A sprung trailing fork pushes our ride-on cart. Its pivot needs a support on each side, hung from the chassis, and the same support steadies the cart's fixed rear axle. Ten a year.

Take the axle's centre as datum. The axle is a 20 mm bar running across the cart. The fork's M8 pivot bolt lies 46 mm behind it and 10 mm below. Overhead are two cross tubes with their undersides 20 mm above the datum. One reaches from 119 to 99 mm behind it, the other from 34 to 54 mm ahead.

At full spring travel the pivot pulls down with 800 N on each support. The axle adds about 300 N vertically. The fork swings close beside the inner face, so that face must be flat. Stay within 40 mm below the datum.

Everything this support holds lies in one upright plane, so a flat plate is enough: 5 mm S355, laser-cut and welded by its top edge under both cross tubes. It runs the full 173 mm from the rear of one tube to the front of the other, which gives each weld the tube's whole width.

The axle hole is 20.3 mm, so the bar slides through before it is welded. The bolt hole is 8.5 mm for M8. The lower edge leaves about 9 mm of metal under the bolt hole and 11 mm under the axle. From there the outline slopes up to 10 mm high ends, with corners rounded to 10 mm.

Between the two tubes' centres, 153 mm apart, 800 N at the bolt and the axle's 300 N, taken as downward too, give 35 N·m at the bolt. Through the bolt hole that is about 28 MPa, far below the 355 MPa of S355. Bearing pressure is 800 / (8 × 5) = 20 MPa. The inner face stays flat, as the fork needs, only if the tubes and the axle are welded from the outer side: the fork runs 2.7 mm off the inner face, and a 3 mm bead round the axle there would catch it.

The model, in FreeCAD:

```python
"""Fork lug, drawn lying flat: the axle's centre is the origin, x points ahead and y up."""

import FreeCAD as App
import Part
from FreeCAD import Vector

TUBE = 20
FLOOR_Z = 140
WHEEL_R = 100
AXLE_D = 20
REAR_Y = 131
AXLE_Z = WHEEL_R
SILL_Z = FLOOR_Z - TUBE
CROSS_YS = (22, 175, 330, 735, 1007)
PLATE_T = 5
CLEAR = {4: 4.5, 6: 6.6, 8: 8.5}  # clearance holes
WELD_PLAY = 0.3
FORK_Y = 85
FORK_Z = 90
start = CROSS_YS[0] - TUBE / 2
end = CROSS_YS[1] + TUBE / 2
pivot = (FORK_Y, FORK_Z)

top, bolt = SILL_Z - AXLE_Z, (pivot[0] - REAR_Y, pivot[1] - AXLE_Z)
rear, front = sorted(((0, -AXLE_D), (bolt[0], bolt[1] - 14)))  # points under the bolt and the axle, which set the lower edge
points = [(start - REAR_Y, top), (start - REAR_Y, top - 10), (rear[0] - 18, rear[1]), (front[0] + 18, front[1]),
          (end - REAR_Y, top - 10), (end - REAR_Y, top)]
outline = Part.makePolygon([Vector(x, y, 0) for x, y in points + points[:1]])
plate = Part.Face(outline).extrude(Vector(0, 0, PLATE_T))

# upright edges below the top corners
corners = [e for e in plate.Edges
           if abs(e.CenterOfMass.z - PLATE_T / 2) < 0.01 and e.CenterOfMass.y < top - 1]
plate = plate.makeFillet(10, corners)

plate = plate.cut(Part.makeCylinder((AXLE_D + WELD_PLAY) / 2, PLATE_T + 2, Vector(0, 0, -1)))
plate = plate.cut(Part.makeCylinder(CLEAR[8] / 2, PLATE_T + 2, Vector(bolt[0], bolt[1], -1)))

result = plate
Part.show(result)
```
